Two cameras on a robot's mast film the tree rows to its left and right. This bar joins the two mast posts at the top and holds a camera at each end.

1. The posts are 40 x 40 slotted profile, upright, 300 apart between centres. Each has an M8 thread in its top end, 24 deep, on its centre.
2. The body below is 760 wide. Each camera is 37 deep, on an 8 mm plate fixed by one central M8 screw, and its front must stand at least 400 from the middle to see past the body. The whole may be 900 across.
3. A 4 mm lead runs from each camera to its post, and should be out of the way of branches.
4. Camera and plate weigh 0.3 kg an end, in 2 g bumps.
5. Rain and sun.
6. 50 a year.

The load is tiny: 6 N at about 250 mm beyond a post. What counts is matching the posts and hiding the leads, so I take the same 40 x 40 profile in 6063-T6 and saw it to length. Its lower slot, 8 mm wide, takes the 4 mm lead. But the slot opens downward, and by itself has nothing to hold the lead in: it could sag out through a mouth twice its width, and catch on branches. So each side gets a snap-in cover strip for 8 mm slots, in black plastic that stands the sun, 190 long, from the camera plate toward the post; the 15 mm left open there let the lead turn down.

At 750 long the camera fronts come to 375 + 8 + 37 = 420 mm from the middle, past the body's edge at 380, and 840 across in all. The core is tapped M8 at both ends for the camera plates, 24 deep.

An M8 screw goes down through the bar into each post. Its head shouldn't bear on the slot's lips, which are only 2.5 mm thick. So the hole is counterbored 14 wide and 12.5 deep, down to the slot's floor, where the core takes the clamping force. The head also ends below the top face.

The part in CadQuery (millimetres):

```python
"""Crossbar. Its +y is up. Snap-in covers, 190 long from each end, hold the camera leads in the lower slot; they are not drawn."""

import math
import cadquery as cq

CLEAR = {3: 3.4, 4: 4.5, 5: 5.5, 6: 6.6, 8: 9}  # clearance holes
CORE = {3: 2.5, 4: 3.3, 5: 4.2, 6: 5, 8: 6.8}  # tap drills
PROFILE, SLOT, LIP = 40, 8, 2.5  # 40 x 40 profile with 8 mm slots
MAST_Y = 150
CROSSBAR_L = 750
MAST_THREAD = 24
CROSSBAR_BORE = (14, 12.5)


def slot_section():
    """Outline and voids of the 40 x 40 profile: corner radius 3, four slots and four corner voids."""
    half = PROFILE / 2
    slot = [(SLOT / 2, half), (SLOT / 2, half - LIP), (10.5, half - LIP), (10.5, 12.5), (5.5, 7.5)]
    corner = [(half - 3 + 3 * math.cos(a), half - 3 + 3 * math.sin(a)) for a in map(math.radians, (0, 30, 60, 90))]
    quarter = corner + slot + [(-x, y) for x, y in reversed(slot)]
    turns = [lambda x, y: (x, y), lambda x, y: (-y, x), lambda x, y: (-x, -y), lambda x, y: (y, -x)]
    outline = [turn(*p) for turn in turns for p in quarter]
    return cq.Workplane("XY").polyline(outline).close().rarray(30, 30, 2, 2).rect(6, 6)


def slotted_bar(length):
    """Along z from 0, with the core tapped M8 at both ends."""
    return (
        slot_section()
        .moveTo(0, 0)
        .circle(CORE[8] / 2)
        .extrude(length)
        .faces("<Z")
        .workplane(origin=(0, 0, 0))
        .hole(8, MAST_THREAD)
        .faces(">Z")
        .workplane(origin=(0, 0, length))
        .hole(8, MAST_THREAD)
    )


result = (
    slotted_bar(CROSSBAR_L)
    .copyWorkplane(cq.Workplane("ZX", origin=(0, PROFILE / 2, CROSSBAR_L / 2)))
    .pushPoints([(s * MAST_Y, 0) for s in (-1, 1)])
    .cboreHole(CLEAR[8], CROSSBAR_BORE[0], CROSSBAR_BORE[1], PROFILE)
)
```
